- What it does: carries two ring magnets on a motor shaft and closes their magnetic circuit.
- Shaft: 17 mm h5 seat, 43.5 mm long, ending in front at a 20 mm collar.
- Magnets: two brittle rings, 29 mm outside, 24.1 mm bore, 21 mm long, bore edges chamfered 0.3 mm. Together they cover the rear 42 mm of the seat. They hardly grow with heat and must not be strained by what is inside them.
- They turn in a 30 mm bore.
- Adhesive under the magnets: an elastic silicone, cured at 125 °C.
- Peak torque 3.6 N m, speed up to 5000 rpm, 115 °C at rated load.
- The rings must run centred, and inertia should stay low.
- Quantity: 100,000 a year.

Steel is needed to carry the flux, and it grows when hot while the rings don't. From 20 to 115 °C the 12 mm radius gains 12 x 12e-6 x 95 = 0.014 mm. The press fit on the shaft swells it by up to 0.015 x 8.5 / 12 = 0.011 mm more. The outside is 24 mm, which leaves 0.05 mm a side before pressing and 0.025 mm when hot, so the core never touches the rings hard. But adhesive fills this gap, and shut in there it hardly compresses: cured cold, it would press on the rings as the core grows and could crack them. It is therefore cured at 125 °C, above the working heat, and from there the gap only opens as the core cools.

A film of 0.04 mm, as is left on the pressed core when cold, would be too thin for an elastic adhesive to stretch in. Four grooves, 5 mm wide and 0.1 mm deep, make it 0.14 mm, and the lands between them centre the rings. Peak torque shears the adhesive at 300 N / 1500 mm² = 0.2 MPa. A rim of 26.5 mm at the front stops the first ring.

The part is turned from free-cutting tube, with bore and outside in one chucking so that they run true. The bore is 0.03 mm under the shaft seat. Even at the loose end of the fits, 0.011 mm of grip remains, which holds far more than the 3.6 N m.

The part in build123d (millimetres):

```python
"""Rotor core. The magnet rings slide on against its rim. The lands centre them, and the grooves hold a layer of adhesive thick enough to stretch."""

from build123d import *

LEAD_IN = 0.3
CORE_SEAT_D = 17
CORE_D, CORE_GRIP, CORE_RIM_D, CORE_RIM = 24, 0.03, 26.5, 1.5
GLUE_GROOVES, GLUE_WIDE, GLUE_DEEP, GLUE_RAMP = 4, 5, 0.1, 0.5  # in the core, two under each magnet ring
STACK = 42


def half_section(points, rounds=()):
    """A section (radius, z) to revolve about Z. rounds: (corner's index, radius)."""
    with BuildSketch(Plane.XZ) as section:
        with BuildLine():
            Polyline(*points, close=True)
        make_face()
        for k, radius in rounds:
            fillet(section.vertices().sort_by_distance((*points[k], 0))[0], radius)
    return section.sketch


def core_profile():
    """(radius, z) of the outside, from the rear end to the front end."""
    seat, rim, long = CORE_D / 2, CORE_RIM_D / 2, CORE_RIM + STACK
    return [(seat - 0.4, long), (seat, long - 0.4), (seat, CORE_RIM), (rim, CORE_RIM), (rim, LEAD_IN), (rim - LEAD_IN, 0)]


def glue_grooves():
    """(radius, z) of each groove, from the rear to the front; its flanks run out above the magnets' seat."""
    top, floor, half = CORE_D / 2 + GLUE_DEEP, CORE_D / 2 - GLUE_DEEP, GLUE_WIDE / 2
    middles = [CORE_RIM + STACK - (k + 0.5) * STACK / GLUE_GROOVES for k in range(GLUE_GROOVES)]
    return [[(top, z + half + GLUE_RAMP), (floor, z + half - GLUE_RAMP), (floor, z - half + GLUE_RAMP), (top, z - half - GLUE_RAMP)] for z in middles]


bore, long = (CORE_SEAT_D - CORE_GRIP) / 2, CORE_RIM + STACK
with BuildPart() as core:
    revolve(half_section([*core_profile(), (bore + 0.4, 0), (bore, 0.4), (bore, long - 0.4), (bore + 0.4, long)]), Axis.Z)
    for groove in glue_grooves():
        revolve(half_section(groove), Axis.Z, mode=Mode.SUBTRACT)

result = core.part
```
